- One of two fixed arms that a drone's camera head tilts between. This one also brings the head's leads out.
- Datum: the tilt axis at the head's middle; x left, y aft, z up, in mm.
- The head's side is at x = 13.4. It has a 6.2 hole on the axis and a 1.0 wall (1.1 in its front half), and turns 90°. The head parts at y = 0, through the hole, so its leads are laid in there before it is closed.
- The nose has a pocket for the yoke: back wall at y = 16.2, outer side at x = 17.75, z within ±4.65. The pocket begins aft of y = 9; ahead of that the space is open.
- The back wall is 1.1 thick. It has a hole for a 1.4 x 4 screw at x = 15.6, z = 2.3, and a lead window from x = 9.4 to 16.4, 3.6 high, centred at z = -2.
- Seven leads, 0.3 to 0.5 thick, arrive with their plugs fitted; the plugs are 6 x 2.8.
- Load: half of a 7 g head, and knocks.
- Needed: 60,000 a year.

The plugs settle this part. They cannot pass through any bore that fits inside a 6.2 mm hole, so the leads have to go in sideways.

The trunnion is 6.0 mm across and hollow, with a 4 mm bore in which the leads can twist as the head tilts. A 2.4 mm slit opens it toward the rear, and from there a channel 2.8 mm high runs aft along the arm to the window. The channel is open toward the head, so the wires are simply laid in.

Round the trunnion is a cup-shaped drum, 13.4 mm across with 1.2 mm walls. It stiffens the free end, which stands ahead of the pocket. The drum's inner edge is at x = 13.6, 0.2 mm from the head.

The arm is 8.9 mm high and fits the pocket with about 0.2 mm above and below. One screw clamps its flat end to the back wall, which holds it square. It is moulded in ABS.

The part in FreeCAD (millimetres):

```python
"""Left yoke. Drum and arm. The left trunnion is slit, so that the leads are laid in from the side; the right one is pressed on to the servo's spline."""

import math
import FreeCAD as App
import Part
from FreeCAD import Vector

WALL = 1.1
THIN = 1.0
PIN_DRAFT = 0.6
LEAD_IN = 0.3
SMALL_PILOT = 1.1
BAY_BACK = -60.5
TILT = (0, -76.7, 59)
HEAD_FRONT = [(0, 13.4, 9.3, 2.8), (-6.1, 13.2, 9.1, 2.8), (-8.2, 11.7, 8.2, 2.9)]  # y, half width, half height, corner
TRUNNION, DRUM_R, DRUM_FACE_R, DRUM_X = 6, 6.7, 6.1, (13.6, 16.8, 17.7, 19)
YOKE_X, YOKE_HALF, YOKE_SCREW, YOKE_WAY = 17.6, 4.5, (15.6, 2.3), (15.1, -2)
X_AXIS = Vector(1, 0, 0)


def tan(angle):
    return math.tan(math.radians(angle))


def peg(root, tip, d, draft=PIN_DRAFT):
    """A boss or core pin: d across at its tip, thicker toward its root."""
    way = Vector(*tip) - Vector(*root)
    if not draft:
        return Part.makeCylinder(d / 2, way.Length, Vector(*root), way)
    return Part.makeCone(d / 2 + way.Length * tan(draft), d / 2, way.Length, Vector(*root), way)


def bore(start, end, d):
    return peg(start, end, d, 0)


def pad(y, z, wide, long, root, tip, draft=PIN_DRAFT):
    """A rib or pocket along x: wide x long at its tip, larger toward its root."""
    grow = abs(tip - root) * tan(draft)
    wires = []
    for level, more in ((root, grow), (tip, 0)):
        dy, dz = wide / 2 + more, long / 2 + more
        wires.append(Part.makePolygon([
            Vector(level, y - dy, z - dz),
            Vector(level, y + dy, z - dz),
            Vector(level, y + dy, z + dz),
            Vector(level, y - dy, z + dz),
            Vector(level, y - dy, z - dz),
        ]))
    return Part.makeLoft(wires, True, True)


YOKE_END = BAY_BACK - TILT[1]


def yoke_body(inset=0.0):
    inner, waist, neck, face = DRUM_X
    points = [(inner - inset, 0), (face - inset, 0), (face - inset, DRUM_FACE_R - 0.1 - inset), (neck - 0.4 * inset, DRUM_FACE_R - inset),
              (waist - 0.4 * inset, DRUM_R - 0.1 - inset), (inner - inset, DRUM_R - inset)]
    profile = Part.makePolygon([Vector(x, y, 0) for x, y in points + points[:1]])
    return Part.Face(profile).revolve(Vector(0, 0, 0), X_AXIS, 360)


inner, face = DRUM_X[0], DRUM_X[-1]
part = yoke_body()
part = part.fuse(pad(YOKE_END / 2, 0, YOKE_END, 2 * YOKE_HALF - 0.1, inner, YOKE_X)).removeSplitter()
part = part.cut(yoke_body(WALL + 0.1))
groove = Part.makeCylinder(DRUM_FACE_R - 0.7, 0.3, Vector(face - 0.3, 0, 0), X_AXIS)
groove = groove.cut(Part.makeCylinder(DRUM_FACE_R - 1.6, 0.3, Vector(face - 0.3, 0, 0), X_AXIS))
part = part.cut(groove)

# trunnion, lead channel and screw hole
trunnion_end = HEAD_FRONT[0][1] - THIN
trunnion = peg((face - 1, 0, 0), (trunnion_end, 0, 0), TRUNNION)
trunnion = trunnion.makeChamfer(LEAD_IN, [e for e in trunnion.Edges if e.BoundBox.XMax < trunnion_end + 0.1])
part = part.fuse(trunnion).removeSplitter()
part = part.cut(peg((12, 0, 0), (face - WALL - 0.1, 0, 0), TRUNNION - 2 * THIN))
part = part.cut(pad(2.5, -0.5, 3, 2.4, 12, YOKE_X - THIN))
part = part.cut(pad(YOKE_END / 2 + 2.5, YOKE_WAY[1], YOKE_END - 2, 2.8, 13, YOKE_X - THIN))
part = part.cut(bore((YOKE_SCREW[0], YOKE_END + 1, YOKE_SCREW[1]), (YOKE_SCREW[0], YOKE_END - 7, YOKE_SCREW[1]), SMALL_PILOT))

result = part.removeSplitter()
Part.show(result)
```
